Job: make a hand-folded arm click home at both ends of its swing, and keep it pressed on its stop. Each aircraft has four such hinges, so 240,000 a year.

All sizes are about the hinge axis. The piece slides on a fixed post of 6.2 mm and turns with the arm, which has two keys 2.4 mm wide, reaching in to radius 5.1, at ±90 degrees to the arm's length. The arm's bore narrows upward and is 12.1 mm at the piece's top. From below a spring of 8.2 mm outer diameter pushes with 20 N, rising by 7.5 N/mm.

Above stands a fixed ring, 7 to 9.6 mm across. Its end has V notches across the full diameter, 1.22 mm deep with 35 degree flanks. They lie 5 degrees beyond each stop, measured from the arm's length. With the arm on its stop, the spring's end lies 1.9 mm below the ring.

A motor reaction of 0.03 N m must not move the arm, and a finger must.

It rubs on a plastic ring at every fold under up to 25 N, so I choose acetal, which slides well and keeps its shape. It is moulded in one straight pull.

The body is a disc of 11.8 x 2 mm with a 6.4 mm bore. Two keyways, 2.5 mm wide, take the arm's keys with 0.05 mm a side. A recess 0.5 mm deep centres the spring.

A ridge lies across the top, along the arm, with 35 degree flanks like the notches. Its crest is cut flat at 1.1 mm, so it never bottoms in the 1.22 mm notch and always bears on a flank. Since the notch lies past the stop, that flank keeps pushing the arm home.

To fold, the disc sinks 0.7 mm and the spring reaches 25 N. The ridge lies askew to the notch and bears at its ends until it is out, so 25 x tan(35° + 8° friction) x 4.7 mm gives about 0.11 N m for the finger. The motor meets only the 20 N at the stop: 20 x tan(35° + 8°) x 4.7 mm gives 0.09 N m, nearly three times its reaction. The ridge ends at 4.7 mm radius, within the ring.

The part in build123d (millimetres):

```python
"""Hinge cam."""

import math
from build123d import *

WALL = 1.2
DRAFT = 0.7
PLAY = 0.1  # between mouldings that nest
BARREL = 14.8
POST = 6.2
CAM_D, CAM_THICK, CAM_RECESS, CAM_KEY = 11.8, 2, 0.5, (2.4, 5.1)  # a key's width and inner radius
CAM_TOOTH = 1.3
CAM_CREST = 0.2
CAM_FLANK = 35
RIDGE_R = 4.7
SPRING_D = 8.2


def slope(angle):
    return math.tan(math.radians(angle))


def rect(x0, x1, y0, y1, r=0):
    return [(x0, y0, r), (x1, y0, r), (x1, y1, r), (x0, y1, r)]


def outline(corners, inset=0.0):
    """A closed wire through anticlockwise corners, each with its radius, moved inward by inset."""
    points, ends = [Vector(c[0], c[1]) for c in corners], []
    for k, (p, c) in enumerate(zip(points, corners)):
        a, b = (p - points[k - 1]).normalized(), (points[(k + 1) % len(points)] - p).normalized()
        turn = math.atan2(a.cross(b).Z, a.dot(b))
        p += Vector(-a.Y - b.Y, a.X + b.X) * (inset / (1 + a.dot(b)))
        r = max(c[2] - inset * math.copysign(1, turn), 0.2) if len(c) > 2 and c[2] else 0
        reach = r * math.tan(abs(turn) / 2)
        ends.append((p - a * reach, p + (b - a).normalized() * (r / math.cos(turn / 2) - r) if r else None, p + b * reach))
    edges = []
    for (start, middle, end), after in zip(ends, ends[1:] + ends[:1]):
        if middle is not None:
            edges.append(Edge.make_three_point_arc(start, middle, end))
        if (after[0] - end).length > 1e-6:
            edges.append(Edge.make_line(end, after[0]))
    return Wire(edges)


def blend(*levels, on=Plane.XY):
    """A solid with straight sides through levels (corners, height, inset)."""
    return Solid.make_loft([on.offset(z) * outline(corners, inset) for corners, z, inset in levels], ruled=True)


def stack(corners, *levels, on=Plane.XY):
    return blend(*[(corners, z, inset) for z, inset in levels], on=on)


def prism(corners, a, b, inset=0.0, on=Plane.XY):
    return Solid.extrude(on.offset(a) * Face(outline(corners, inset)), on.z_dir * (b - a))


def drafted(corners, a, b, inset=0.0, angle=DRAFT, on=Plane.XY):
    """Narrows from a toward b."""
    return stack(corners, (a, inset), (b, inset + abs(b - a) * slope(angle)), on=on)


def pin(d, a, b, at=(0, 0), angle=DRAFT, on=Plane.XY):
    """A round boss or core pin, d across at a, which narrows toward b."""
    foot = Plane(on.from_local_coords((*at, a)), on.x_dir, on.z_dir * math.copysign(1, b - a))
    if not angle:
        return Solid.make_cylinder(d / 2, abs(b - a), foot)
    return Solid.make_cone(d / 2, d / 2 - abs(b - a) * slope(angle), abs(b - a), foot)


def rod(d, a, b, at=(0, 0), on=Plane.XY):
    return pin(d, a, b, at, 0, on)


def revolved(profile):
    """Turns (r, z) points about z."""
    with BuildPart() as piece:
        with BuildSketch(Plane.XZ):
            Polygon(*profile, align=None)
        revolve(axis=Axis.Z)
    return piece.part


def ridge(half_length, z, high):
    """The detent's ridge along x, with its crest at z + high."""
    half = (high + 0.3) / slope(CAM_FLANK)
    return prism([(-half, z - 0.3), (half, z - 0.3), (0, z + high)], -half_length, half_length, on=Plane.YZ)


def cam_keys(low, top, play=0.0):
    return [drafted(rect(-CAM_KEY[0] / 2, CAM_KEY[0] / 2, CAM_KEY[1], BARREL / 2 - WALL / 2), low, top, -play, -DRAFT).rotate(Axis.Z, a) for a in (0, 180)]


def cam_hollow():
    """The spring's recess and the bore, with a lead-in for the post."""
    r = POST / 2 + PLAY
    return revolved([(0, 0), (SPRING_D / 2 + 0.3, 0), (SPRING_D / 2 + PLAY, CAM_RECESS), (r + 0.3, CAM_RECESS), (r, CAM_RECESS + 0.5), (r, 4), (0, 4)])


with BuildPart() as cam:
    Cylinder(CAM_D / 2, CAM_THICK, align=(Align.CENTER, Align.CENTER, Align.MIN))
    add(ridge(CAM_D / 2, CAM_THICK, CAM_TOOTH) & rod(2 * RIDGE_R, 0, CAM_THICK + CAM_TOOTH - CAM_CREST))
    add([cam_hollow(), *cam_keys(0, CAM_THICK, PLAY / 2)], mode=Mode.SUBTRACT)

result = cam.part
```
